- In a three-pole earthing switch, this part joins the blades of all three phases, and turns with their shaft through 70°.
- Current: up to 31.5 kA for 4 s from one pole to the next. Nothing flows in normal service.
- Datum: shaft axis and middle pole; the drive side is positive.
- It seats on a flat on the steel shaft, 20 mm wide and 11 mm from the axis.
- Blade feet, 40 mm wide, lie on its outer face. Their M10 bolts are 40 mm either side of each pole (poles at 0 and ±250 mm) and go through into the shaft. The last foot ends at 302 mm.
- An earthing braid, 60 mm wide, lands at 125 mm with M10 bolts at 110 and 140 mm.
- At -334.5 mm a thrust washer, 40 mm across on the shaft, needs an end face to run against.
- The frame's lower rail passes 41 mm from the shaft axis.
- Dry indoor air. 1,000 a year.

A fault can send 31.5 kA from one phase to the next through this bar, so its smallest section counts. Copper bar of 40 x 15 mm has 600 mm². At an 11 mm bolt hole 29 x 15 = 435 mm² is left, so 31,500 / 435 = 72 A/mm², against about 100 that copper stands for 4 s.

The 40 mm width matches the blade feet, which then bear across their full width. Even the outer corners turn at only 33 mm from the axis, clear of the rail at 41.

The bar is sawn to 636.5 mm and drilled in a jig. One end is level with the last blade foot. The other runs past its foot to the thrust washer, so the bar also locates the shaft endways on that side, and no collar is needed.

Eight 11 mm holes let the M10 bolts through into the shaft, so one set of bolts clamps blade, bar and shaft together. The joints that carry current are bolted and don't slide, so tin plating is enough to keep them from oxidising.

The part in FreeCAD (millimetres):

```python
"""Link bar. Shorts the three pairs of earthing blades.

x runs along the shaft from the middle pole, positive to the drive side.
z = 0 is the outer face, 26 mm from the shaft axis, and z points to the shaft.
"""

import FreeCAD as App
import Part
from FreeCAD import Vector

POLES = (-250, 0, 250)
CLEAR = {8: 8.5, 10: 11, 12: 13, 16: 17.5}  # bolt holes
FRAME_Y = 350
BUSH_L = 4
SHIM_T = 1
DISC_T = 10
THRUST_Y = FRAME_Y - BUSH_L - 0.5  # end play against the bushes
ROTOR_Y = THRUST_Y - SHIM_T - DISC_T
BAR_R = 1
EARTH_W = 40
LINK_T = 15
FOOT_L = 52
FOOT_BOLT_Y = 40
LINK_END = POLES[-1] + FOOT_L
FOOT_BOLTS = [y + s * FOOT_BOLT_Y for y in POLES for s in (-1, 1)]
BRAID_Y = 125
BRAID_W = 60
BRAID_BOLTS = [BRAID_Y + s * BRAID_W / 4 for s in (-1, 1)]


def copper_bar(length, width, t):
    """Drawn bar with rounded edges, along x from 0."""
    bar = Part.makeBox(length, width, t, Vector(0, -width / 2, 0))
    long_edges = [e for e in bar.Edges if e.BoundBox.XLength > length / 2]
    return bar.makeFillet(BAR_R, long_edges)


bar = copper_bar(ROTOR_Y + LINK_END, EARTH_W, LINK_T)
bar = bar.translated(Vector(-ROTOR_Y, 0, 0))
holes = [
    Part.makeCylinder(CLEAR[10] / 2, LINK_T + 2, Vector(y, 0, -1))
    for y in FOOT_BOLTS + BRAID_BOLTS
]

result = bar.cut(holes)
Part.show(result)
```
